Design the output shaft of a small geared actuator, which grips a machine's 14 mm spindle and is turned by three planet gears. From its front end: the spindle enters up to 25 mm; a clamp ring with a 16 mm bore covers the first 8 mm; a face seal for 17 mm shafts, with a 16.88 mm bore, is pressed on at 10.2 mm. Ball bearings 17 x 26 x 5 start at 17.75 and 29.1 mm, the front one held by a 1.2 mm snap ring. The planets turn on 4 mm pins, 12 mm long, on a 9.2 mm radius, and need 7.2 mm of each pin free behind a face at 40.6 mm. The housing's bore there is 31.5 mm. It transmits 6 Nm at most, at 50 rpm, in splashes; 4,000 a year.

Clamping, bearings and planet pins must all run true to one axis, so shaft and planet carrier are one piece. It is turned from stainless 303, which cuts well and resists the splashes at its open end; the carrier is then milled and the fingers are slit.

- The bore is 14.02 mm. Six slots, 1 mm wide and 10 mm deep, make fingers that the ring can squeeze. They run 2 mm past the ring, so the fingers can bend.
- The journal is 17.005 mm, a light press in the bearings. A shoulder of 19.5 mm stops the rear one.
- The fingers are weakest at the clamp ring's rear edge, 0.97 mm thick and 6.85 mm wide. At 6 Nm each takes 6 / 0.0075 / 6 = 133 N, 4 mm ahead of that edge, and sees 133 x 4 / 7.6 = 70 MPa in bending.
- The carrier is 26 mm across and 6 mm thick, with three flats between the pins. The pin holes are 4.8 mm deep and undersize for a press fit.
- A 10 mm hole from the rear saves weight and leaves a 2.7 mm web behind the bore.

The model, in FreeCAD:

```python
"""Hollow shaft."""

import math
import FreeCAD as App
import Part
from FreeCAD import Vector


def polar(r, *angles):
    return [(r * math.cos(math.radians(a)), r * math.sin(math.radians(a))) for a in angles]


PRESS = 0.02  # off the pin holes for a press fit, and off the journal ahead of the bearings, so that they slide over it
SEAT = 0.005  # the output bearings' journals, k5; their outer rings slide into H7 and are bonded
SLIP = 0.04  # off the fingers, so that the clamp ring slides on
LEAD = 0.3  # lead-in chamfer
NOSE_SEAT_Z = 15.75
NOSE_BUSH_L = 2
BORE_D, BORE_DEPTH = 14.02, 25  # the middle of 14 G8 (14.006 to 14.033), for the machine's spindle
COLLET_D, JOURNAL_D = 16, 17
BORE_PILOT = 13  # the flat-bottomed drill before the boring bar; an ordinary point, 3.9 mm long, would pierce the web
SLOTS, SLOT_W, SLOT_DEPTH = 6, 1, 10
RING_T = 8
ORBIT, PLANET_ANGLES = 9.2, (0, 120, 240)
PLANET_PINS = polar(ORBIT, *PLANET_ANGLES)
CASE_Z = NOSE_SEAT_Z + NOSE_BUSH_L
BEARING_W = 5
BEARING_Z = CASE_Z
BEARING_SPAN = 11.35  # a pin 30 mm off the axis, about 4 mm ahead of this shaft, keeps the housing from turning; its 200 N at 6 Nm put 620 N on the front bearing, half of its static rating
SNAP_T = 1.2
SHAFT_GROOVE_D = 16.4
REAR_BEARING_Z = BEARING_Z + BEARING_SPAN
SHOULDER_Z, SHOULDER_D = REAR_BEARING_Z + BEARING_W, 19.5
FLANGE_Z, FLANGE_T, FLANGE_D, FLANGE_FLAT = SHOULDER_Z + 0.5, 6, 26, 10
FLANGE_END = FLANGE_Z + FLANGE_T
HOLLOW_D, HOLLOW_Z = 10, 28  # lightening hole, flat-bottomed too
AXLE_D = 4
OUTPUT_PIN_SEAT = 4.8  # drilled 0.5 deeper, flat-bottomed too; an ordinary point, 1.2 mm long, would break out beside the rear bearing's shoulder, where 0.7 mm is left


def barrel(d, z0, z1, at):
    """Round features, d across, from z0 up to z1."""
    return [Part.makeCylinder(d / 2, z1 - z0, Vector(x, y, z0)) for x, y in at]


def chamfered(corners):
    """A lathe profile of (diameter, z); a third number chamfers that corner."""
    points = []
    for k, (d, z, *size) in enumerate(corners):
        for near in (corners[k - 1], corners[(k + 1) % len(corners)]) if size else ():
            share = size[0] / math.hypot((near[0] - d) / 2, near[1] - z)
            points.append((d + (near[0] - d) * share, z + (near[1] - z) * share))
        points += [] if size else [(d, z)]
    return points


def half_section(corners):
    """The face that a round piece is revolved from, on the -x side, where the seam falls in a slot and a flat."""
    points = [Vector(-d / 2, 0, z) for d, z in chamfered(corners)]
    return Part.Face(Part.makePolygon(points + points[:1]))


SHAFT_GROOVE = (BEARING_Z - SNAP_T - 0.05, BEARING_Z)
SHAFT_OUTSIDE = [(COLLET_D - SLIP, 0, 0.2), (COLLET_D - SLIP, RING_T), (JOURNAL_D - PRESS, RING_T, LEAD), (JOURNAL_D - PRESS, SHAFT_GROOVE[0]),
                 (SHAFT_GROOVE_D, SHAFT_GROOVE[0]), (SHAFT_GROOVE_D, SHAFT_GROOVE[1]), (JOURNAL_D + SEAT, SHAFT_GROOVE[1]),
                 (JOURNAL_D + SEAT, SHOULDER_Z), (SHOULDER_D, SHOULDER_Z), (SHOULDER_D, FLANGE_Z), (FLANGE_D, FLANGE_Z, LEAD), (FLANGE_D, FLANGE_END, LEAD)]
SHAFT_INSIDE = [(HOLLOW_D, FLANGE_END), (HOLLOW_D, HOLLOW_Z), (0, HOLLOW_Z), (0, BORE_DEPTH + 0.3), (BORE_PILOT, BORE_DEPTH + 0.3), (BORE_PILOT, BORE_DEPTH), (BORE_D, BORE_DEPTH), (BORE_D, 0, LEAD)]


def three_flats(flat, height):
    """A carrier's outline: round at the pins, flat between them."""
    corners = [Vector(x, y, 0) for x, y in polar(2 * flat, *PLANET_ANGLES)]
    return Part.Face(Part.makePolygon(corners + corners[:1])).extrude(Vector(0, 0, height))


def make_hollow_shaft():
    shaft = half_section(SHAFT_OUTSIDE + SHAFT_INSIDE).revolve(Vector(0, 0, 0), Vector(0, 0, 1), 360)
    shaft = shaft.common(three_flats(FLANGE_FLAT, FLANGE_END))  # the output carrier
    for hole in barrel(AXLE_D - PRESS, FLANGE_END - OUTPUT_PIN_SEAT, FLANGE_END, PLANET_PINS):
        shaft = shaft.cut(hole)
    for hole in barrel(AXLE_D - 0.15, FLANGE_END - OUTPUT_PIN_SEAT - 0.5, FLANGE_END, PLANET_PINS):
        shaft = shaft.cut(hole)
    slot = Part.makeBox(6, SLOT_W, SLOT_DEPTH, Vector(BORE_D / 2 - 3, -SLOT_W / 2, 0))
    for k in range(SLOTS):
        shaft = shaft.cut(slot.rotated(Vector(0, 0, 0), Vector(0, 0, 1), k * 360 / SLOTS))
    return shaft


result = make_hollow_shaft()
Part.show(result)
```
